- Gives a small indoor robot car its grip on dry floors, including when it turns on the spot.
- Rolling diameter: 67 mm, which the car's level stance depends on.
- Fits a plastic rim, taken from its mid-plane. The barrel is 46 mm in diameter; the lips are 51 mm, with inner faces at ±11.3 mm and outer faces at ±12.5 mm. Ribs 1 mm high stand on the barrel, 1.8 mm inside each lip.
- Must go on without glue and not slip at the motor's stall torque, 0.08 N m.
- Screw heads on the gearbox stand 15.5 mm inboard of the mid-plane.
- Carries 6.4 N.
- 40,000 needed a year.

Grip without glue means the tyre must hold itself by stretch, so it is natural rubber. Its beads are 44.8 mm in bore on the 46 mm barrel, 2.7% stretched, and its edges also grip the lips. Each bead is 1.8 mm wide and fills the gap between lip and rib. The torque at which it slips is still to be tested.

It is hollow, with a wall of about 2.4 mm, to save rubber and let the tread give. At 26 mm wide it stays 2.5 mm clear of the screw heads. The crown falls 1.2 mm towards the edges, so the middle carries the load and scrubs less in a turn on the spot.

Six grooves round the tread and thirty across it form the blocks. The deepest are 1 mm, which leaves about 1.4 mm of rubber. Grooves in both directions would lock in a two-part mould, so four segments draw back radially. The tyre is then stripped off its core, where the beads stretch by about 39%.

The part in build123d (millimetres):

```python
"""Tyre."""

from build123d import *

WHEEL_D = 67
TYRE_W = 26
RIM_D = 51
RIM_W = 25
LIP_T = 1.2
LIP_LEAN = 0.15
BARREL_D = 46
BEAD_W = 1.8
BEAD_STRETCH = 1.2
TYRE_WALL = 2.4
CROWN_DROP, CROWN_W, TREAD_EDGE_D, TREAD_EDGE_W = 1.2, 20.4, 61.2, 24.8
SIDE_RIB_D, SIDE_RIB_W = 60, 1
TREAD_BLOCKS, TREAD_JOG, CROSS_GROOVE_W, CROSS_GROOVE_DEPTH = 30, 2.6, 1.3, 1.0
RING_GROOVES, RING_PITCH, RING_GROOVE_W, RING_GROOVE_DEPTH = 6, 3.2, 1.0, 0.7
FROM_LEFT = (Align.MIN, Align.CENTER)

lip, r, row = RIM_W / 2 - LIP_T, WHEEL_D / 2, CROWN_W / 2
seat, foot = (BARREL_D - BEAD_STRETCH) / 2, (RIM_D - BEAD_STRETCH) / 2
with BuildPart() as tyre:
    with BuildSketch(Plane.XZ):
        with BuildLine():
            crown = ThreePointArc((r - CROWN_DROP, -row), (r, 0), (r - CROWN_DROP, row))
            lining = ThreePointArc((r - CROWN_DROP - TYRE_WALL + 0.2, 1.5 - row), (r - TYRE_WALL, 0), (r - CROWN_DROP - TYRE_WALL + 0.2, row - 1.5))
            for way in (1, -1):
                shoulder = TangentArc((r - CROWN_DROP, way * row), (TREAD_EDGE_D / 2, way * TREAD_EDGE_W / 2), tangent=((crown % 1).X, way * (crown % 1).Y))
                wall = ThreePointArc(shoulder @ 1, (RIM_D / 2 + 2.5, way * TYRE_W / 2), (foot, way * RIM_W / 2))
                # bead and hollow
                bead = Polyline(wall @ 1, (foot, way * (lip + LIP_LEAN)), (seat, way * lip), (seat, way * (lip - BEAD_W)), (RIM_D / 2 + 0.5, way * (lip - BEAD_W)))
                ThreePointArc(bead @ 1, (RIM_D / 2 + 2.5, way * (TYRE_W / 2 - TYRE_WALL + 0.2)), lining @ ((1 + way) / 2))
        make_face()
        # a rib parts each sidewall from the tread
        with Locations((SIDE_RIB_D / 2, 0)), GridLocations(0, TYRE_W - SIDE_RIB_W, 1, 2):
            Circle(SIDE_RIB_W / 2)
        # grooves round the tread
        heights = [(k - (RING_GROOVES - 1) / 2) * RING_PITCH for k in range(RING_GROOVES)]
        with Locations(*[(r - CROWN_DROP * (z / row) ** 2 - RING_GROOVE_DEPTH, z) for z in heights]):
            Rectangle(TYRE_WALL, RING_GROOVE_W, align=FROM_LEFT, mode=Mode.SUBTRACT)
    revolve(axis=Axis.Z)
    # cross grooves, which jog over the middle rows and run out at the shoulders
    with BuildPart(mode=Mode.PRIVATE) as groove:
        with BuildSketch(Plane.YZ):
            path = [(TREAD_JOG / 2, TYRE_W), (TREAD_JOG / 2, RING_PITCH), (-TREAD_JOG / 2, -RING_PITCH), (-TREAD_JOG / 2, -TYRE_W)]
            Polygon(*[(y - CROSS_GROOVE_W / 2, z) for y, z in path], *[(y + CROSS_GROOVE_W / 2, z) for y, z in path[::-1]], align=None)
        extrude(amount=WHEEL_D)
        with BuildSketch(Plane.XZ):
            with BuildLine():
                edge = r - CROSS_GROOVE_DEPTH - CROWN_DROP * (TYRE_W / CROWN_W) ** 2
                ThreePointArc((edge, -TYRE_W / 2), (r - CROSS_GROOVE_DEPTH, 0), (edge, TYRE_W / 2))
                Polyline((edge, TYRE_W / 2), (r + 1, TYRE_W / 2), (r + 1, -TYRE_W / 2), (edge, -TYRE_W / 2))
            make_face()
        extrude(amount=TREAD_JOG + CROSS_GROOVE_W, both=True, mode=Mode.INTERSECT)
    with PolarLocations(0, TREAD_BLOCKS, 180 / TREAD_BLOCKS):
        add(groove.part, mode=Mode.SUBTRACT)

result = tyre.part
```
